We need 8,400 of these a year, fourteen to a robot hand. One sits in every finger joint, between the two cheeks of the inner link, and holds them 6.8 mm apart.

An M2 step screw comes in from each side, passes through the 1.2 mm cheek and is run home, so that the cheek is clamped hard on the end of your part. The screw's thread is 3.5 mm long in all. The outer link turns on the screws' shoulders, so the joint must stay square.

On the palm side a nylon strip slides past. In some joints a loose 1 mm pin lies across with its centre 3 mm from the pivot's axis; your part must clear it. The back of the joint is open, and the fitter has to hold the part still from there while driving the screws.

Both screws are run home, so the part has to be held against turning. Hexagon bar brings flats for that at no cost. I use free-cutting brass, sawn to length, then faced, chamfered, drilled and tapped M2 right through. At 8,400 a year quick cutting matters.

The size is 3 mm across flats. That leaves 0.5 mm of wall outside the M2 thread at the flats. The corners reach 1.73 mm from the axis, and the pin's near side is at 2.5, so they clear each other.

The length is 6.8 mm, and the ends are faced square because they set the cheeks parallel. Each screw has 3.5 - 1.2 = 2.3 mm of thread inside, nearly six turns. Two of them take 4.6 mm and can't meet. A 0.25 mm chamfer at each end takes the burr off the corners, so the cheeks seat flat.

The part in build123d (millimetres):

```python
"""Spacer. Spans a pivot, between the cheeks of its inner link."""

import math
from build123d import *

SPACER_LENGTH, SPACER_FLATS, SPACER_CHAMFER = 6.8, 3, 0.25

corner, end = SPACER_FLATS / math.sqrt(3), SPACER_LENGTH / 2
face = corner - SPACER_CHAMFER
with BuildPart() as spacer:
    with BuildSketch():
        RegularPolygon(SPACER_FLATS / 2, 6, major_radius=False)
    extrude(amount=end, both=True)
    with BuildSketch(Plane.XZ):
        Polygon((0, -end), (face, -end), (face + 1, 1 - end), (face + 1, end - 1), (face, end), (0, end), align=None)
    revolve(axis=Axis.Z, mode=Mode.INTERSECT)
    Hole(2 / 2)  # tapped M2

result = spacer.part
```
